Please design the piece that closes the top of a toy walker's body box and keeps its two side plates apart. Measure x from the motor shaft toward the tail.

The plates stand 19 mm apart and are 2.5 mm thick. Each has three slots, 2.75 mm high, centred 12.6 mm above the shaft: 12.25 mm long at x = -54.3, 10.25 mm at -19.2 and 8.25 mm at 18.4. The gearbox below reaches 11.25 mm above the shaft and should be held down with hardly any play. A bulkhead's front face stands at x = 23.6.

A flat two-core lead, 0.9 x 1.8 mm, comes in from above near the front and goes on to the motor's tags at x = -48. Children will lift the 80 g walker by it, and the 0.8 N must not reach the tags. They fit the lead themselves, without tools. We need 20,000 a year.

The rail has to space the plates, hold the gearbox down and anchor the lead. A flat strip of 2.5 mm plywood, laser cut, does all three.

It is 19 mm wide between the plates, with three 2.5 mm long tabs on each edge that end flush with the plates' outsides. Their corners are chamfered by 0.3 mm to find the slots. Its underside lies 11.35 mm above the shaft, 0.1 mm over the gearbox. It runs from x = -60.3 to 22.4 and stops 1.2 mm short of the bulkhead.

For the lead there is one 5.5 mm hole at x = -53.5. The lead goes down through it, round the rail's front end and down through it again. This full turn rubs on the 4 mm of wood in front of the hole, so little of a pull goes on to the tags. The hole is large enough for both passes and needs no clip.

The model, in CadQuery:

```python
"""Top rail. x runs from the motor shaft toward the tail; z = 0 is the middle of the strip's thickness, 12.6 mm above the shaft."""

import cadquery as cq

PLY = 2.5
TAB_W = 8
LEAD_IN = 0.3  # on the corners of tabs
GAP = 19  # between the side plates
TOP_TABS = [(-54.3, 12), (-19.2, 10), (18.4, TAB_W)]  # middle, width
LEAD_HOLE_X, LEAD_HOLE_D = -53.5, 5.5


def tab_pair(width):
    """A strip across the rail whose ends stand out as tabs on both sides, with lead-in corners."""
    return cq.Workplane("XY").box(width, GAP + 2 * PLY, PLY).edges("|Z").chamfer(LEAD_IN)


front = TOP_TABS[0][0] - TOP_TABS[0][1] / 2
back = TOP_TABS[-1][0] + TOP_TABS[-1][1] / 2

part = (
    cq.Workplane("XY")
    .box(back - front, GAP, PLY, centered=(False, True, True))
    .translate((front, 0, 0))
)
for x, width in TOP_TABS:
    part = part.union(tab_pair(width).translate((x, 0, 0)))

result = part.faces(">Z").workplane(origin=(LEAD_HOLE_X, 0, 0)).hole(LEAD_HOLE_D)
```
